A hoist gearbox is closed at the rear by a cover that also carries the rear bearings of three parallel shafts. Datum: joint face and output axis, y up, z outward.
- Bearing cups: 100 mm, 18 wide, at y 0; 52 mm, 13 wide, at y 114 and 197; outer faces at z 2.5
- Behind each cup 2 mm of shims, a bore circlip (3 mm; small 2) and a rubber cap (10 mm; small 7), all fitted from outside
- Large cup: 7,000 N radial, 7,000 N outward
- Box opening: 189 mm round y 0, then 142 mm wide up to y 254
- Gasket between the box and the cover's joint face: 0.5 mm
- M8 threads at (±52, -93), (±93, ±48), (±88, 152), (±84, 232), (0, 282)
- 8 mm dowels at (76, -74), (-62, 244)
- Hoist bolts at (±100, ±100): 13 mm radius free
- M16 x 1.5 oil level plug at (56, 187)
- Outdoors; 2,000 a year

The cover must hold three bearing cups, keep the oil in and let end play be set from outside. It is sand cast in iron, which gives a plate with heavy bosses in one piece; joint and bores are then machined in one set-up.

The bores run right through, so shims and circlips go in with the cover bolted on. The bosses reach 12 mm into the box, because the 9 mm plate alone would hold only 2.5 mm of each cup. Outside they end 18.5 mm from the joint, enough for the large circlip and cap. The thrust on that circlip's groove is 7,000 N / 560 mm² = 13 MPa.

The lower dowel has an 8.03 mm hole. The upper has a 9 x 8.03 mm slot pointing to it, which takes up scatter in their distance but still fixes the angle. Beside the upper hoist bolts the outline narrows to x 84, 3 mm clear of their room. Two M8 threads push the cover off.

CAD program (build123d, mm):

```python
"""Cover. x and y are as in the brief, but the joint face lies at z = 143.5."""

import math
from collections import namedtuple
from build123d import *

UP = (Align.CENTER, Align.CENTER, Align.MIN)
DOWN = (Align.CENTER, Align.CENTER, Align.MAX)
LEAD_IN, LEAD_IN_ANGLE = 0.8, 30  # at the outer mouths of the bores, for the caps
LEAD_IN_LENGTH = LEAD_IN / math.tan(math.radians(LEAD_IN_ANGLE))
CENTRES = 65, 83, 114
SECOND_Y = CENTRES[2]
FIRST_Y = SECOND_Y + CENTRES[1]
Taper = namedtuple("Taper", "bore outer width cone cup roller rollers angle lean apex reach cage")  # cage: the room that it needs behind the cup
SMALL = Taper(25, 52, 16.25, 15, 13, 6.3, 16, 13.856, 11.921, -82.886, 93.196, 2)  # 30205
LARGE = Taper(55, 100, 22.75, 21, 18, 10.6, 20, 14.931, 13.149, -154.252, 170.338, 4)  # 30211
Clip = namedtuple("Clip", "seat groove thick slot band lug hole gap")  # DIN 472
CLIP_52 = Clip(52, 55, 2, 2.15, 4.7, 6.7, 2.5, 7.6)
CLIP_100 = Clip(100, 103.5, 3, 3.15, 8.4, 9.2, 3.5, 12)
SHIM = 2
DOWEL_SLIP = 8.03
PLUG = 16
CLEAR_8 = 9
WALL = 10
DRAFT = 1
CORNER = 4
REAR = 143
LARGE_SEAT = 8
SMALL_SEAT = 12
SEATS = [(0, LARGE, LARGE_SEAT, 88), (SECOND_Y, SMALL, SMALL_SEAT, 44), (FIRST_Y, SMALL, SMALL_SEAT, 44)]  # the last two figures of each belong to the front bearings and aren't used here
OPENING, OPENING_WIDTH, OPENING_TOP = 189, 142, 183
PORT_FACE = 22
GASKET, COVER_THICK, REAR_CUP, COVER_BOSS, COVER_RIM = 0.5, 9, 146, 162, 131
COVER_FACE = REAR + GASKET
COVER_TOP = COVER_FACE + COVER_THICK
COVER_OUTLINE = [(58, -106), (105, -57), (105, 56), (84, 79), (84, 125), (101, 140), (101, 238), (86, 259), (51, 259), (12, 300)]
COVER_SCREWS = [(side * x, y) for x, y in ((52, -93), (93, -48), (93, 48), (88, 152), (84, 232)) for side in (1, -1)] + [(0, 282)]
COVER_DOWELS = [(76, -74), (-62, 244)]
COVER_SCREW = 8
COVER_SINK = 18
DOWEL_SLOT = 9  # the upper dowel stands in a slot that points to the lower one, and so takes up the scatter of their distance
JACKS = [(-x, y) for x, y in COVER_DOWELS]  # threads in which two of the screws push the cover off
COVER_CLIP = REAR_CUP + SHIM
COVER_BORES = [(0, CLIP_100), (SECOND_Y, CLIP_52), (FIRST_Y, CLIP_52)]  # H7 and through: cup, shims, circlip and cap go in from outside
LEVEL_PORT, LEVEL_BOSS = Plane((56, FIRST_Y - 10, COVER_TOP + 4)), 28  # the oil stands at its lower edge, just over the middle of the lowest rollers of the first shaft


def turned(*points):
    """The solid of revolution of an outline of (radius, z), or (radius, z, fillet)."""
    with BuildPart() as part:
        with BuildSketch(Plane.XZ) as outline:
            Polygon(*[p[:2] for p in points], align=None)
            for r, z, blend in [p for p in points if len(p) > 2]:
                fillet(outline.vertices().sort_by_distance((r, z))[0], blend)
        revolve(axis=Axis.Z)
    return part.part


def ring(bore, outer, start, end):
    return turned((bore / 2, start), (outer / 2, start), (outer / 2, end), (bore / 2, end))


def lead_in(bore, mouth, way=1):
    foot = mouth + way * LEAD_IN_LENGTH
    return turned((0, mouth), (bore / 2 + LEAD_IN, mouth), (bore / 2, foot), (0, foot))


def symmetric(half, radius=CORNER, inset=0):
    """A face from the right half of its outline, with round corners."""
    with BuildSketch() as face:
        Polygon(*half, *[(-x, y) for x, y in reversed(half)], align=None)
        if inset:
            offset(amount=-inset, kind=Kind.INTERSECTION)
        fillet(face.vertices(), radius)
    return face.sketch


def opening():
    with BuildSketch() as face:
        Circle(OPENING / 2)
        with Locations((0, OPENING_TOP / 2)):
            SlotCenterToCenter(OPENING_TOP, OPENING_WIDTH, rotation=90)
        fillet([v for v in face.vertices() if 0 < v.Y < OPENING / 2], 15)
    return face.sketch


def cover_casting(stock=0):
    with BuildPart() as cover:
        extrude(Pos(0, 0, COVER_FACE) * symmetric(COVER_OUTLINE, 8), COVER_THICK, dir=(0, 0, 1), taper=2 * DRAFT)
        if stock:
            extrude(Pos(0, 0, COVER_FACE) * symmetric(COVER_OUTLINE, 8), stock, dir=(0, 0, -1), taper=2 * DRAFT)
            extrude(Pos(0, 0, COVER_FACE) * opening(), stock, dir=(0, 0, -1), taper=-10, mode=Mode.SUBTRACT)
        for y, bearing, _, _ in SEATS:
            r = bearing.outer / 2 + WALL
            with Locations((0, y)):
                add(turned((0, COVER_RIM), (r - 1, COVER_RIM), (r, COVER_FACE), (r, COVER_TOP), (r - 3 - stock / 3, COVER_BOSS + stock), (0, COVER_BOSS + stock)))
        with BuildSketch(Plane.XY.offset(COVER_TOP)):
            with Locations((0, FIRST_Y / 2)):
                Rectangle(2 * WALL, FIRST_Y)
        extrude(amount=COVER_BOSS - COVER_TOP - 1, taper=30)
        with Locations(LEVEL_PORT.offset(1.5)):
            Cone(LEVEL_BOSS / 2 + 1, LEVEL_BOSS / 2, COVER_THICK, align=DOWN)
    return cover.part


def dowel_slot():
    lower, upper = (Vector(place) for place in COVER_DOWELS)
    with BuildSketch() as slot:
        with Locations(upper):
            SlotOverall(DOWEL_SLOT, DOWEL_SLIP, rotation=Vector(1, 0).get_angle(upper - lower))
    return slot.sketch


with BuildPart() as cover:
    add(cover_casting())
    for y, clip in COVER_BORES:
        with Locations((0, y)):
            add([ring(0, clip.seat, COVER_RIM, COVER_BOSS), lead_in(clip.seat, COVER_BOSS, -1)], mode=Mode.SUBTRACT)
            add(ring(0, clip.groove, COVER_CLIP + clip.thick - clip.slot, COVER_CLIP + clip.thick), mode=Mode.SUBTRACT)
    with Locations(*[(x, y, COVER_TOP) for x, y in COVER_SCREWS]):
        CounterSinkHole(CLEAR_8 / 2, COVER_SINK / 2, COVER_THICK, 90)
    for places, diameter in (COVER_DOWELS[:1], DOWEL_SLIP), (JACKS, COVER_SCREW):
        with Locations(*[(x, y, COVER_TOP) for x, y in places]):
            Hole(diameter / 2, COVER_THICK)
    extrude(Pos(0, 0, COVER_FACE) * dowel_slot(), COVER_THICK, mode=Mode.SUBTRACT)
    with Locations(LEVEL_PORT):
        Cylinder(PORT_FACE / 2, WALL, align=UP, mode=Mode.SUBTRACT)
        Hole(PLUG / 2)

result = cover.part
```
